At the tail of a toy spacecraft an orange light should glow through a rounded cover and throw visible rays. Design that cover.

- It sits on a flat ledge 23.8 mm across, round a spigot 20.7 mm in diameter and 1.5 mm high. Both are ABS.
- On the axis, a 3 mm LED rises 4.8 mm above the ledge.
- At the ledge, neighbouring bodywork leaves a round space of 23.4 mm, which widens upward.
- It sees fingers, furniture and toy boxes, indoors and in dry gardens, and must never come off in a child's hand.
- We build 100,000 aircraft a year, with one cover each.

The cover must pass light, take knocks and bond for good to ABS. Tinted polycarbonate does all three; PP would be lighter but hardly takes cement.

It is a half sphere of 11.5 mm radius on a straight skirt 1.5 mm high, 23 mm across, so it stays inside the 23.4 mm space. The wall is 1.05 mm. That leaves a bore of 20.9 mm, about 0.1 mm a side over the spigot for the cement, and the skirt is as high as the spigot.

Six ribs stand 0.8 mm proud inside the wall and break the lamp's light into rays. They begin 4.5 mm above the rim, clear of the spigot, and stop short of the crown. With nothing undercut, the injection mould opens straight along the axis. It parts at the rim, where the gate mark lies low at the rear.

The part in FreeCAD (millimetres):

```python
"""Dome."""

import math

import FreeCAD as App
import Part
from FreeCAD import Vector

DOME_R = 11.5
DOME_SKIRT = 1.5
DOME_WALL = 1.05
DOME_RIBS = 6


def slope(degrees):
    return math.tan(math.radians(degrees))


def rectangle(length, width, z):
    x, y = length / 2, width / 2
    return Part.makePolygon([
        Vector(-x, -y, z),
        Vector(x, -y, z),
        Vector(x, y, z),
        Vector(-x, y, z),
        Vector(-x, -y, z),
    ])


def fin(length, width, root, end, draft=0.6):
    """A rib or slot about the z axis, length x width at its end and larger toward its root."""
    high = abs(end - root)
    foot = rectangle(length + 2 * high * slope(draft), width + 2 * high * slope(draft), root)
    tip = rectangle(length, width, end)
    sections = [foot, tip] if root < end else [tip, foot]
    return Part.makeLoft(sections, True, True)


def dome_body(inset=0):
    r = DOME_R - inset
    skirt = Part.makeCylinder(r, DOME_SKIRT)
    cap = Part.makeSphere(r, Vector(0, 0, DOME_SKIRT), Vector(0, 0, 1), 0, 90, 360)
    body = skirt.fuse(cap).removeSplitter()
    # turn the seam to +y, between two ribs
    return body.rotated(Vector(0, 0, 0), Vector(0, 0, 1), 90)


def make_dome():
    # break the light into rays
    rib = fin(DOME_R - 3, DOME_WALL, DOME_SKIRT + DOME_R, DOME_SKIRT + 3)
    rib = rib.translated(Vector(DOME_R / 2 + 1.5, 0, 0))
    ribs = []
    for i in range(DOME_RIBS):
        turned = rib.rotated(Vector(0, 0, 0), Vector(0, 0, 1), i * 360 / DOME_RIBS)
        ribs.append(turned.common(dome_body(DOME_WALL / 2)).cut(dome_body(DOME_WALL + 0.8)))

    dome = dome_body().cut(dome_body(DOME_WALL))
    return dome.multiFuse(ribs).removeSplitter()


result = make_dome()
Part.show(result)
```
